A draw-out circuit breaker rides in a steel cradle with 24 control terminals, live at up to 230 V, at its top front. We need the shield in front of them. Sizes in mm: x from the middle, heights from the floor, depths from the shield's seat.

- Hide the terminals: x = ±166, heights 369 to 396, lift included.
- Their carrier moves 14 up and 50 forward, and then stands 0.5 behind the seat.
- The seat is an ear on each cradle wall, with an M5 nut at x = ±228.5, height 382.
- Each wall, 3 thick with its inner face at x = ±214.5, has a tab at heights 392 to 402 that reaches 3.5 ahead of the seat.
- The walls are 425 high at the seat, and rise to 439 from 24.5 behind it.
- The breaker is drawn out forward under the shield; its highest parts pass at height 364.5.
- Hold eight 2.5 mm² wires for each of three terminal blocks (x = -111, 0, 111), leaving them a slack loop.
- Room: 550 wide, up to height 500.
- 3,000 a year.

The plate has to hide live terminals and hold their wires; it carries little else. So it is 1.5 mm DC01 sheet, laser cut, bent once and zinc plated.

It covers heights 367 to 439, which takes in the terminals both lowered and raised, and leaves 2.5 above the passing breaker. Its back is flat there, because the carrier comes within 0.5 of it.

The top edge is bent back into a flange 20 deep. This stiffens the thin sheet over the 457 between its screws, and it lies above the raised terminals, where the wires arrive. It passes over the walls' low front and ends 18.5 behind the seat, 6 short of where they rise. Six pairs of slots, 2.6 x 5, leave bridges 5.4 wide for cable ties: two ties for each block, four wires in each.

Two slots, 4.5 x 11.5, pass over the walls' tabs. The plate hangs on these until its two M5 screws are driven through 5.5 holes.

CAD program (FreeCAD, mm):

```python
"""Top plate. Shields the control terminals; the switchboard's wires are tied to its flange, with a slack loop to the blocks. Drawn in the front view, its back on z = 0."""

import FreeCAD as App
import Part
from FreeCAD import Vector
from math import cos, radians, sin


def polar(radius, angle):
    return Vector(radius * cos(radians(angle)), radius * sin(radians(angle)), 0)


SIDES = (1, -1)
SHEET = 3
CRADLE_HALF, CRADLE_HIGH = 217.5, 439
WALL_X = CRADLE_HALF - SHEET
TOP_T = 1.5
TOP_HALF = 236
TOP_LOW = 367
TOP_SCREWS = [(s * 228.5, 382) for s in SIDES]
TOP_TAB = (392, 402)
BLOCK_X = (-111, 0, 111)
WAY_PITCH = 9


def about(middle, half):
    return middle - half, middle + half


def window(us, vs, r):
    """A rectangular face in XY, its corners rounded by r."""
    (u0, u1), (v0, v1) = sorted(us), sorted(vs)
    centres = [(u1 - r, v0 + r, 270), (u1 - r, v1 - r, 0), (u0 + r, v1 - r, 90), (u0 + r, v0 + r, 180)]
    arcs = [[Vector(u, v, 0) + polar(r, start + turn) for turn in (0, 45, 90)] for u, v, start in centres]
    edges = []
    for k, arc in enumerate(arcs):
        edges.append(Part.Arc(*arc).toShape())
        edges.append(Part.makeLine(arc[2], arcs[(k + 1) % 4][0]))
    return Part.Face(Part.Wire(edges))


def section(high, t):
    """The plate, a square bend of inside radius t and its leg, seen from the side."""
    def at(y, z):
        return Vector(-TOP_HALF, y, z)

    def bend(radius, angle):
        return at(fold, -t) + Vector(0, radius * cos(radians(angle)), radius * sin(radians(angle)))

    tip = t - high
    inside = [bend(t, angle) for angle in (90, 45, 0)]
    outside = [bend(2 * t, angle) for angle in (0, 45, 90)]
    edges = [
        Part.makeLine(at(TOP_LOW, 0), inside[0]),
        Part.Arc(*inside).toShape(),
        Part.makeLine(inside[2], at(fold + t, tip)),
        Part.makeLine(at(fold + t, tip), at(fold + 2 * t, tip)),
        Part.makeLine(at(fold + 2 * t, tip), outside[0]),
        Part.Arc(*outside).toShape(),
        Part.makeLine(outside[2], at(TOP_LOW, t)),
        Part.makeLine(at(TOP_LOW, t), at(TOP_LOW, 0)),
    ]
    return Part.Face(Part.Wire(edges))


fold = CRADLE_HIGH - 2 * TOP_T
plate = section(20, TOP_T).extrude(Vector(2 * TOP_HALF, 0, 0))

# The two low corners
corners = [
    e for e in plate.Edges
    if abs(e.CenterOfMass.y - TOP_LOW) < 0.01 and abs(abs(e.CenterOfMass.x) - TOP_HALF) < 0.01
]
plate = plate.makeFillet(2, corners)

cuts = [Part.makeCylinder(5.5 / 2, 60, Vector(x, y, -30)) for x, y in TOP_SCREWS]

for s in SIDES:
    slot = window((s * (WALL_X - 0.5), s * (CRADLE_HALF + 1)), (TOP_TAB[0] - 1, TOP_TAB[1] + 0.5), 0.8)
    slot.translate(Vector(0, 0, -30))
    cuts.append(slot.extrude(Vector(0, 0, 60)))

# Pairs of slots in the flange for the wire ties
for x in BLOCK_X:
    for u in about(0, 2 * WAY_PITCH):
        for s in SIDES:
            slot = window(about(x + u + s * 4, 1.3), (-14, -9), 0.5)
            slot.rotate(Vector(0, 0, 0), Vector(1, 0, 0), 90)
            slot.translate(Vector(0, fold, 0))
            cuts.append(slot.extrude(Vector(0, CRADLE_HIGH - fold, 0)))

result = plate.cut(cuts)
Part.show(result)
```
